This piece carries a gauge's stack of live contact plates in front of its earthed dial, at up to 380 V; 20,000 a year. Datum: the pointer's axis and the face on which the first plate lies, z forward. The dial's face is at z = -7.2, with M3 fixings at (±18.5, -26.5). The plate is 0.8 mm thick, with 4.1 mm locating holes at (0, -14) and (0, -25), where M2 screws clamp the stack, and a 3.6 mm hole on the axis. Through that hole a 1 mm steel pivot must be borne without touching the plate. Three M3 terminals stand at x = -11.5, 0 and 11.5, y = -32, all at z = 14. A pin up to 2.6 mm thick circles at 12.3 mm radius, except within 45° of straight down; the pointer passes behind, up to z = -4.0. Live set pointers pass at z = 2.7, beyond 30 mm radius, and must clear the 2.4 mm fixing heads by 3 mm.

Insulation, bearing, dowels and terminal posts in one piece mean a moulding. Glass-filled PBT stays stiff under the clamp screws, and the V0 grade suits live parts.

A 19 mm disc keeps 1.5 mm inside the circling pin, and an 11 mm wide column runs down through the free sector. The 2.5 mm floor clears the pointer by 1.5 mm.

The two feet are stepped down to 2.7 mm above the dial. Their screw heads then end at z = -2.1, 4.8 mm below the live set pointers; heads on the front face would leave 0.3 mm.

A boss of 3.4 mm with a 1.1 mm bore stands through the plate and bears the pivot in plastic. Tapered 4 mm dowels, 3 mm tall, locate the plate and the deck above it, with M2 inserts fitted from behind. Three tapered posts, cored from behind, bring the terminals to z = 14.

CAD program (CadQuery, mm):

```python
"""Contact base."""

from math import radians, tan
import cadquery as cq

DRAFT = 1
STEM_Z = -29.5
BLOCK_FRONT = 8.5
HOLDER_T = 1.5
HOLDER_Z = STEM_Z + BLOCK_FRONT
MOVEMENT_Z = HOLDER_Z + HOLDER_T
DIAL_T = 0.8
STANDOFF_L = 10
DIAL_FRONT = MOVEMENT_Z + STANDOFF_L + DIAL_T
FEET, FOOT_W, FOOT_T = [(-18.5, -26.5), (18.5, -26.5)], 7.4, 2.7
BASE_T = 2.5
BASE_FRONT = -1.5
STOREY = 7
DISC_D = 19
SHEET_T = 0.8
LEVELS = [BASE_FRONT + n * STOREY for n in range(4)]
COLUMN_W, COLUMN_L, COLUMN_Y = 11, 17.4, -19.1
STACK_SCREWS, STACK_HOLE = [(0, -14), (0, -25)], 2.3
PILOT_D, PILOT_H, BEARING_BOSS, BEARING_D = 4, 3, 3.4, 1.1
TERMINAL_X, TERMINAL_Y = (-11.5, 11.5, 0), -32  # minimum, maximum, common
MAX = 1


def revolved(*points):
    """A round body from its half section: (r, z)."""
    return cq.Workplane("XZ").polyline(points).close().revolve(360, (0, 0, 0), (0, 1, 0))


def keyhole():
    length = COLUMN_L / 2 - COLUMN_Y
    column = (
        cq.Workplane("XY")
        .center(0, -length / 2)
        .rect(COLUMN_W, length)
        .extrude(-BASE_T)
        .edges("|Z")
        .fillet(2)
    )
    return cq.Workplane("XY").circle(DISC_D / 2).extrude(-BASE_T).union(column)


def foot(x, y):
    """A tapered foot, from the base down to the dial."""
    height = BASE_FRONT - DIAL_FRONT
    width = FOOT_W - 0.2
    length = 2 * 0.07 * abs(x) + width
    taper = 2 * height * tan(radians(DRAFT))
    return (
        cq.Workplane("XY", origin=(0.93 * x, y, 0))
        .slot2D(length, width)
        .workplane(offset=-height)
        .slot2D(length - taper, width - taper)
        .loft(ruled=True)
    )


def foot_room(x, y):
    # the feet are stepped down, so that their earthed screws stay 3 mm from the set pointers
    length, width = FOOT_W + 2.7, FOOT_W + 0.4
    taper = 2 * STOREY * tan(radians(DRAFT))
    return (
        cq.Workplane("XY", origin=(1.1 * x, y, DIAL_FRONT + FOOT_T - BASE_FRONT))
        .rect(length, width)
        .workplane(offset=STOREY)
        .rect(length + taper, width + taper)
        .loft(ruled=True)
    )


def pilot(d=PILOT_D, h=PILOT_H):
    """A tapered dowel round a stack screw. It passes a plate and locates the deck above."""
    return revolved((0, 0), (d / 2, 0), (d / 2 - h * tan(radians(DRAFT)), h), (0, h))


def bearing_boss():
    """A staff's rear bearing. It stands through the live plate, so that no current passes the pivot."""
    return cq.Workplane("XY").circle(BEARING_BOSS / 2).circle(BEARING_D / 2).extrude(SHEET_T)


top = LEVELS[2] - BASE_FRONT
foot_bar = (
    cq.Workplane("XY")
    .center(0, FEET[0][1])
    .slot2D(2 * (TERMINAL_X[MAX] + 3) + FOOT_W, FOOT_W)
    .extrude(-BASE_T)
)
terminal_bar = (
    cq.Workplane("XY")
    .center(0, TERMINAL_Y)
    .slot2D(2 * TERMINAL_X[MAX] + 8.2, 8.2)
    .extrude(-BASE_T)
)
base = keyhole().union(foot_bar).union(terminal_bar)

for x, y in FEET:
    base = base.union(foot(x, y)).cut(foot_room(x, y))
base = base.pushPoints(FEET).hole(2 * 1.55)

post = revolved((0, 0), (3.9, 0), (3.7, top), (0, top))
post_bore = revolved((0, -BASE_T), (2.2, -BASE_T), (2, top - 4), (2, top), (0, top))
for x in TERMINAL_X:
    base = base.union(post.translate((x, TERMINAL_Y, 0)))
    base = base.cut(post_bore.translate((x, TERMINAL_Y, 0)))

base = base.union(bearing_boss())

insert_bore = revolved(
    (0, -BASE_T), (3 / 2, -BASE_T), (3 / 2, 0), (STACK_HOLE / 2, 0), (STACK_HOLE / 2, PILOT_H), (0, PILOT_H)
)
for x, y in STACK_SCREWS:  # the inserts go in from behind
    base = base.union(pilot().translate((x, y, 0)))
    base = base.cut(insert_bore.translate((x, y, 0)))

result = base
```
